- Rear support for one side of a sliding bumper: it holds a guide rod and a limit switch side by side.
- Datum: the rod's axis, 19 mm above the cart's floor plate, and the post's front face.
- Rod: 8 mm, up to 15 mm of it to be held; it must not creep out.
- Round the rod a spring, 12 mm outside, presses on the front face with up to 20 N.
- Switch: M10 × 1 barrel, 24.5 mm long, level with the rod and 13 mm inboard. Its 8 mm thick head seats on the back, and the barrel must stand 8.5 mm out in front.
- Floor plate: M4 clearance holes 1.5 mm outboard and 16.5 mm inboard of the rod, 8 mm behind the front face.
- Room: a side rail stands 8 mm outboard of the rod; the tyre begins 26 mm behind the front face.
- Six a year, left and right.

A plain block holds rod and switch, so I saw it from 30 × 16 mm flat bar in 6061, 30 mm high, and do the rest with drills and taps in a jig.

The 16 mm depth comes from the switch: a 24.5 mm barrel less 8.5 mm in front. With the 8 mm head behind, that takes 24 of the 26 mm before the tyre.

The rod's bore is 8.1 mm, and an M4 set screw from the top locks it. The switch screws into an M10 × 1 thread alongside, with 4 mm of metal between the two holes. Two blind M4 threads in the foot take screws from under the floor plate; they end almost 5 mm below the rod's bore.

Rod and switch holes go straight through, so the same block, turned round, serves the other side.

CAD program (build123d, mm):

```python
"""Bumper post. The origin is the middle of its foot: x runs outboard, y to the rear and z up.
The rod's axis lies at x = 7.5, z = 19, and the front face at y = -8. For the other side the block is turned half round about z.
ROD_X, PLUNGER_X and BUMPER_POST_X are measured from the cart's middle, FLOOR_Z, BED_Z and ROD_Z from the ground."""

from build123d import *

FLOOR_Z, FLOOR_T = 15, 4
BED_Z = FLOOR_Z + FLOOR_T
ROD_D = 8
ROD_X = 140
ROD_Z = 38
PLUNGER_X = 127
BUMPER_POST, BUMPER_POST_X, BUMPER_POST_FEET = (30, 16, 30), 132.5, (-9, 9)
PITCH = {2.5: 0.45, 3: 0.5, 4: 0.7, 5: 0.8, 6: 1, 8: 1.25, 10: 1, 12: 1.5}
X, Y, Z = Vector(1, 0, 0), Vector(0, 1, 0), Vector(0, 0, 1)
UPWARD = (Align.CENTER, Align.CENTER, Align.MIN)


def at(point, along=Z, x=None):
    """A place at point, with its z along the given way."""
    along = Vector(along).normalized()
    return Location(Plane(Vector(point), x_dir=x or (Y if abs(along.X) > 0.99 else X - along * along.X), z_dir=along))


def holes(points, along, d, depth, **how):
    """Drilled holes, from their mouths along the given way."""
    return [dict(at=Vector(p), along=Vector(along), d=d, depth=depth, **how) for p in points]


def tapped(points, along, m, depth, blind=True):
    """Tapped holes; a blind one is drilled three pitches deeper than its thread."""
    return holes(points, along, round(m - PITCH[m], 1), depth + blind * 3 * PITCH[m], tap=m, tap_depth=depth, blind=blind)


def drill(table):
    """Cuts a table of holes into the piece in hand."""
    for hole in table:
        with Locations(at(hole["at"], hole["along"])):
            Cylinder(hole["d"] / 2, hole["depth"], align=UPWARD, mode=Mode.SUBTRACT)
            if "tap" in hole:
                Cylinder(hole["tap"] / 2, hole["tap_depth"], align=UPWARD, mode=Mode.SUBTRACT)
            if "countersink" in hole:
                Cone(hole["countersink"] / 2, hole["d"] / 2, (hole["countersink"] - hole["d"]) / 2, align=UPWARD, mode=Mode.SUBTRACT)


LEAD_IN = 0.5
ROD_BORE = ROD_D + 0.1
BUMPER_POST_HOLES = [*holes([(ROD_X - BUMPER_POST_X, -BUMPER_POST[1] / 2, ROD_Z - BED_Z)], Y, ROD_BORE, BUMPER_POST[1], countersink=ROD_BORE + 2 * LEAD_IN),
                     *tapped([(ROD_X - BUMPER_POST_X, 0, BUMPER_POST[2])], -Z, 4, BUMPER_POST[2] + BED_Z - ROD_Z - ROD_D / 2 + 1, blind=False),
                     *tapped([(PLUNGER_X - BUMPER_POST_X, -BUMPER_POST[1] / 2, ROD_Z - BED_Z)], Y, 10, BUMPER_POST[1], blind=False), *tapped([(x, 0, 0) for x in BUMPER_POST_FEET], Z, 4, 8)]

with BuildPart() as post:
    Box(*BUMPER_POST, align=UPWARD)
    drill(BUMPER_POST_HOLES)

result = post.part
```
